Each vacuum pump takes two of these nuts, 2,000 a year, on the M8 × 1 ends of a hardened shaft that turns at 56,000 rpm. One clamps a bearing's inner ring, 10 mm inside and 15 mm outside, without touching the outer ring, and has 11.4 mm of height before a cover; the other sits at the bottom of a 25 mm well, 107 mm deep, and presses an aluminium rotor with a 9 mm bore onto its seat with 7 kN at 10 Nm. Air caught between that rotor and the shaft must be able to escape past the nut into high vacuum.

One form serves both ends, which keeps it to a single lathe job in free-cutting 303 stainless steel. A round collar, 15 mm across and 4 mm high, matches the bearing's inner ring and stays off the outer one.

On the rotor the same collar presses on the ring between 9 and 15 mm, about 103 mm² after the vent slot. That is 7,000 / 103 = 68 MPa, which the aluminium carries without a washer.

Above the collar is a 12 mm hexagon, 13.9 mm over its corners, so a long socket fits down the 25 mm well. The nut is 10 mm high, which gives the fine thread plenty of turns and leaves 1.4 mm to the cover at the other end.

A slot 1.6 mm wide and 0.5 mm deep runs across the clamping face. Without it the tightened face would shut the air in, and it would leak out slowly for days.

CAD program (OpenSCAD, mm):

```openscad
// Shaft nut.

$fn = 96;

inner_ring_d = 15;
nut_m = 8;
nut_h = 10;
nut_af = 12;
nut_collar = 4;
nut_vent = [1.6, 0.5];  // width, depth
eps = 0.01;

module nut() {
    difference() {
        union() {
            cylinder(d = inner_ring_d, h = nut_collar);
            cylinder(r = nut_af / 2 / cos(30), h = nut_h, $fn = 6);
        }
        translate([0, 0, -eps])
            cylinder(d = nut_m, h = nut_h + 2 * eps);
        // lets the air out of the rotor's bore
        translate([-nut_af, -nut_vent[0] / 2, -eps])
            cube([2 * nut_af, nut_vent[0], nut_vent[1] + eps]);
    }
}

nut();
```
